- A narrow, clear hinged door in a machine guard, for reaching in at one rear corner. One per machine, 6 a year.
- Datum: x = 0 at the hinge post's side, z = 0 on top of the sill.
- The opening is 980 high. A fixed pane begins at x = 210.
- Two hinges are centred at z = 108 and 888. Each holds the door by two M5 screws, 38 apart in height, at x = 19.5.
- Two magnetic guard locks of 250 N each meet targets on the door, centred at x = 143, z = 17 and 963. Each target has two M4 screws, 24 apart.
- A small knob with an M5 screw opens it.
- A stiffening rib will be glued along the free edge.
- Hosed daily with water at 60 °C.

The door is routed from 6.35 mm polycarbonate, which is clear and tough enough to hold its hinges without a frame. It is 200 mm wide and 973 mm high, with 6 mm corner radii. The gaps are 3 mm at the hinge post, 3 to 4 mm at sill and top, and 7 mm at the fixed pane, so its edges stay free even when warm.

The hinge holes allow for that growth too. From 20 to 60 °C the door grows 1.5 mm more than the steel post over the 780 mm between its hinges. Round 5.5 mm holes on M5 screws would give only 0.5 mm, so it would bow and strain at its screws. The upper hinge's two holes are therefore upright slots, 5.5 mm wide and 8.5 mm long, which give 1.75 mm each way; the lower hinge's round holes carry the door. The screws in the slots are tightened only lightly and kept from turning by a nylon locking patch, since liquid thread locker can crack polycarbonate.

All holes come from the same routing job: two of 5.5 mm for the lower hinge, the two slots for the upper one, four of 4.5 mm for the two lock targets and one of 5.5 mm for the knob. The locks sit near the top and bottom corners of the free side, so neither corner can be pried open alone.

The knob is 35 mm from the free edge, farther from the hinges than the locks are. That gives the hand some leverage when the door is opened. The glued rib needs no holes.

CAD program (FreeCAD, mm):

```python
"""Service door, drawn flat: x runs from its hinged edge, 3 mm from the post; y is the height above the floor, with the sill's top at 981.6."""

import FreeCAD as App
import Part
from FreeCAD import Vector

PANE = 6.35
CLEAR = {4: 4.5, 5: 5.5, 6: 6.6, 8: 9, 10: 11, 12: 13.5, 14: 15.5}
DOOR_GAP, DOOR_Z = 3, (985, 1958)
SERVICE_HINGE_Z = (1090, 1870)
HINGE_SCREWS = 38
HINGE_MOVING = 18
HINGE_SLIDE = 3  # of the upper hinge's screws in their slots: in hot water the door outgrows its post by 1.5
SERVICE_DOOR_W = 200
KNOB_IN = 35
KNOB_Z = 1150
REAR_TARGET_IN = 60
TARGET_SCREWS = 24
LOW_TARGET_Z, TOP_TARGET_Z = 999, 1944.5


def span(ends):
    return ends[-1] - ends[0]


def upright_slot(width, slide, centre):
    x, y = centre
    r, h = width / 2, slide / 2
    a, b = Vector(x + r, y - h, 0), Vector(x + r, y + h, 0)
    c, d = Vector(x - r, y + h, 0), Vector(x - r, y - h, 0)
    outline = Part.Wire([
        Part.LineSegment(a, b).toShape(),
        Part.Arc(b, Vector(x, y + h + r, 0), c).toShape(),
        Part.LineSegment(c, d).toShape(),
        Part.Arc(d, Vector(x, y - h - r, 0), a).toShape(),
    ])
    return Part.Face(outline).extrude(Vector(0, 0, PANE))


def holes(d, points):
    return [Part.makeCylinder(d / 2, PANE, Vector(x, y, 0)) for x, y in points]


def hinge_heights(heights):
    return [z + side * HINGE_SCREWS / 2 for z in heights for side in (-1, 1)]


def target_screws(x, z):
    return [(x + k * TARGET_SCREWS / 2, z) for k in (-1, 1)]


pane = Part.makeBox(SERVICE_DOOR_W, span(DOOR_Z), PANE, Vector(0, DOOR_Z[0], 0))
corners = [e for e in pane.Edges if e.BoundBox.ZLength > PANE / 2]
pane = pane.makeFillet(6, corners)

lower, upper = SERVICE_HINGE_Z
hinge_x = HINGE_MOVING - DOOR_GAP / 2
cuts = holes(CLEAR[5], [(hinge_x, z) for z in hinge_heights([lower])])
cuts += [upright_slot(CLEAR[5], HINGE_SLIDE, (hinge_x, z)) for z in hinge_heights([upper])]
for z in (LOW_TARGET_Z, TOP_TARGET_Z):
    cuts += holes(CLEAR[4], target_screws(SERVICE_DOOR_W - REAR_TARGET_IN, z))
cuts += holes(CLEAR[5], [(SERVICE_DOOR_W - KNOB_IN, KNOB_Z)])

result = pane.cut(cuts)
Part.show(result)
```
